Datum: the column's axis; x along the long side, y to the back.

- Job: the fixed plate of a suction gripper, from which the sprung cup plate hangs on four rods.
- Above: column foot, 180 mm across, with a 40 h7 spigot 4 mm long, a 12 mm diamond pin at (0, 80), and M10 threads at the eleven other places of a 160 mm circle.
- Four ball bushings at (±150, ±100): body 32 mm, flange 54 mm on top, M5 screws on a 43 mm circle. They centre themselves on their rods.
- From below: 38 mm springs round the bushings; a 20 mm buffer that must reach the spigot's end; a switch with M3 screws at (-34, ±5), whose lead comes from above.
- M5 screws from below: shelf at (±20, -114) and (±60, -114); air block at (14, 112) and (46, 112). On top: cable bracket, M4 at (163, -53) and (163, -38).
- A box stands in front of y = -129.
- Net load: 170 N down at each bushing, whose seat must stay square.
- 100 a year.

Squareness of the bushing seats decides this plate, not strength. It is milled from 12 mm 6061 and left solid between column and bushings. At the weakest section, across the holes for the switch's lead and one column screw, the stress is 2 × 170 N × 67 mm / (227 × 12² / 6) = 4 MPa.

The outline of 356 × 256 mm supports each bushing's flange fully, with 1 mm to spare, and stops 1 mm short of the box. The four seats are 32.3 mm, so each bushing can shift onto its rod before it is screwed down. All seats are bored in one set-up, and stay masked when the plate is anodised.

The 40 mm centre hole goes right through: the spigot fills its top 4 mm, and the buffer enters from below. A 20 mm hole at (-83, -78), clear of foot and bushings, lets the switch's lead down. The column and the air block are screwed from below through plain holes; everything else gets threads in the plate.

The part in CadQuery (millimetres):

```python
"""Carrier. Solid between the column and the bushings, so that their seats stay square to the rods under load."""

import math
import cadquery as cq

M3, M4, M5 = 3, 4, 5
M10 = 10
CLEAR = {M3: 3.4, M4: 4.5, M5: 5.5, M10: 11}
LEAD_IN = 0.5
ROD_X, ROD_Y = 150, 100
BUSH_D = 32
BUSH_PLAY = 0.3
BUSH_PCD = 43
CARRIER_L, CARRIER_W, CARRIER_T, CARRIER_R = 356, 256, 12, 12
LEAD_HOLE_AT, LEAD_HOLE_D = (-83, -78), 20  # the proximity switch's lead drops through it
FLANGE_PCD, FLANGE_HOLES = 160, 12  # the column foot's circle: one pin and eleven M10 screws
DOWEL_D = 12
SPIGOT_D = 40
SENSOR_GAP = 12
SENSOR_SCREW_X = 22
SENSOR_SCREW_Y = 5
SHELF_SCREW_X, SHELF_SCREW_Y = (20, 60), -114
SUPPLY_AT = (14, 112)
SUPPLY_SCREW_X = (0, 32)
TAB_AT = (197, -58)
TAB_SCREWS = ((-34, 5), (-34, 20))


def both(xs, ys):
    """Places mirrored about both axes."""
    return sorted({(i * x, j * y) for x in xs for y in ys for i in (-1, 1) for j in (-1, 1)})


def circle_of(d, count, first):
    return [(d / 2 * math.cos(a), d / 2 * math.sin(a)) for a in (math.radians(first + 360 * k / count) for k in range(count))]


def around(centres, pattern):
    return [(x + u, y + v) for x, y in centres for u, v in pattern]


RODS = both((ROD_X,), (ROD_Y,))
BUSH_HOLES = circle_of(BUSH_PCD, 4, 45)
FLANGE_CIRCLE = circle_of(FLANGE_PCD, FLANGE_HOLES, 90)
DOWEL_AT, FLANGE_SCREWS = FLANGE_CIRCLE[0], FLANGE_CIRCLE[1:]
SENSOR_SCREWS = [(-SENSOR_GAP - SENSOR_SCREW_X, side * SENSOR_SCREW_Y) for side in (-1, 1)]
SHELF_SCREWS = [(x, SHELF_SCREW_Y) for x, _ in both(SHELF_SCREW_X, (0,))]
SUPPLY_SCREWS = [(x, 0) for x in SUPPLY_SCREW_X]


def carrier_holes():
    """Places, with a diameter."""
    return [(FLANGE_SCREWS, CLEAR[M10]), (around([SUPPLY_AT], SUPPLY_SCREWS), CLEAR[M5]), (around(RODS, BUSH_HOLES) + SHELF_SCREWS, M5),
            (around([TAB_AT], TAB_SCREWS), M4), (SENSOR_SCREWS, M3)]


carrier = (
    cq.Workplane("XY")
    .box(CARRIER_L, CARRIER_W, CARRIER_T, centered=(True, True, False))
    .edges("|Z")
    .fillet(CARRIER_R)
)
for places, d in ((RODS, BUSH_D + BUSH_PLAY), ([(0, 0)], SPIGOT_D), ([DOWEL_AT], DOWEL_D), ([LEAD_HOLE_AT], LEAD_HOLE_D)):
    carrier = carrier.faces(">Z").workplane(origin=(0, 0, 0)).pushPoints(places).cskHole(d, d + 2 * LEAD_IN, 90)
for places, d in carrier_holes():
    carrier = carrier.faces(">Z").workplane(origin=(0, 0, 0)).pushPoints(places).hole(d)

result = carrier
```
